Seal wanted between a cast electrical box and its flat steel lid, to IP64 against coolant splash.

The box's rim is 340 × 225 mm outside, with 16 mm corner radii, and its wall is 6 mm thick. In each corner a round boss of 20 mm diameter rises to the same level, centred 12 mm from both edges, with the lid's M6 screw in its middle. Round each screw goes a loose spacer ring 10 mm across and 2 mm high, so the closed gap is always 2 mm. The rim stands upright when the lid goes on. The lid may bow slightly between the screws. The seal should go on in one piece and survive a few openings. Yearly need: 1,200.

The gap closes to 2 mm, so foam 3 mm thick is squeezed by a third. That leaves it some spring where the lid bows between screws, which a hard flat gasket wouldn't have. The foam must be closed-cell nitrile: open-cell foam squeezed by only a third lets coolant through, and the oil in coolant swells EPDM.

The band is 6 mm wide, the full width of the wall. In the corners it widens to cover the bosses, with an inner radius of 10 mm that follows each boss's edge. A 10 mm hole fits round each spacer and leaves 5 mm of foam all round it, so water that creeps down a screw is still outside the seal. The spacers are loose and the rim stands upright, so neither they nor a plain gasket would stay put while the lid goes on. The foam is therefore to be ordered with a self-adhesive back and stuck to the rim, its holes over the threads; the holes then hold the spacers.

The frame has no joints that could leak. One stroke of a steel-rule die cuts outline, window and holes together, and such a die is cheap enough for 1,200 a year.

CAD program (FreeCAD, mm):

```python
"""Lid gasket."""

import FreeCAD as App
import Part
from FreeCAD import Vector


def grid(us, vs):
    return [(u, v) for u in us for v in vs]


def oblong(u0, u1, v0, v1, r):
    return [(u0, v0, r), (u1, v0, r), (u1, v1, r), (u0, v1, r)]


BOX = (-190, 150, 15, 240)
BOX_WALL, BOX_CORNER = 6, 16
GASKET = 3  # foam, before the lid squeezes it
LID_SPACER = (10, 2)
LID_SCREWS = grid((BOX[0] + 12, BOX[1] - 12), (BOX[2] + 12, BOX[3] - 12))


def outline(points):
    """The wire round a polygon whose corners are (u, v, radius)."""
    arcs = []
    for before, corner, after in zip(points[-1:] + points[:-1], points, points[1:] + points[:1]):
        here, r = Vector(corner[0], corner[1], 0), corner[2]
        a = (Vector(before[0], before[1], 0) - here).normalize()
        b = (Vector(after[0], after[1], 0) - here).normalize()
        sine = a.cross(b).Length
        centre = here + (a + b) * (r / sine)
        tangent = r * (1 + a.dot(b)) / sine
        middle = centre + (here - centre).normalize() * r
        arcs.append((here + a * tangent, middle, here + b * tangent))
    edges = []
    for arc, following in zip(arcs, arcs[1:] + arcs[:1]):
        edges.append(Part.Arc(*arc).toShape())
        edges.append(Part.LineSegment(arc[2], following[0]).toShape())
    return Part.Wire(edges)


BOX_OUTLINE = oblong(*BOX, BOX_CORNER)


def gasket_window():
    """Along the inside of the box's rim, and round its four screw bosses."""
    x0, x1, z0, z1 = BOX
    points = []
    for x, z, across, up, order in ((x0, z0, 1, 1, 1), (x1, z0, -1, 1, -1), (x1, z1, -1, -1, 1), (x0, z1, 1, -1, -1)):
        points += [(x + across * u, z + up * v, r) for u, v, r in ((BOX_WALL, 22, 2), (22, 22, 10), (22, BOX_WALL, 2))][::order]
    return points


thickness = GASKET

sheet = Part.Face(outline(BOX_OUTLINE)).extrude(Vector(0, 0, thickness))
window = Part.Face(outline(gasket_window())).extrude(Vector(0, 0, thickness))
holes = [Part.makeCylinder(LID_SPACER[0] / 2, thickness, Vector(u, v, 0)) for u, v in LID_SCREWS]

result = sheet.cut([window] + holes)
Part.show(result)
```
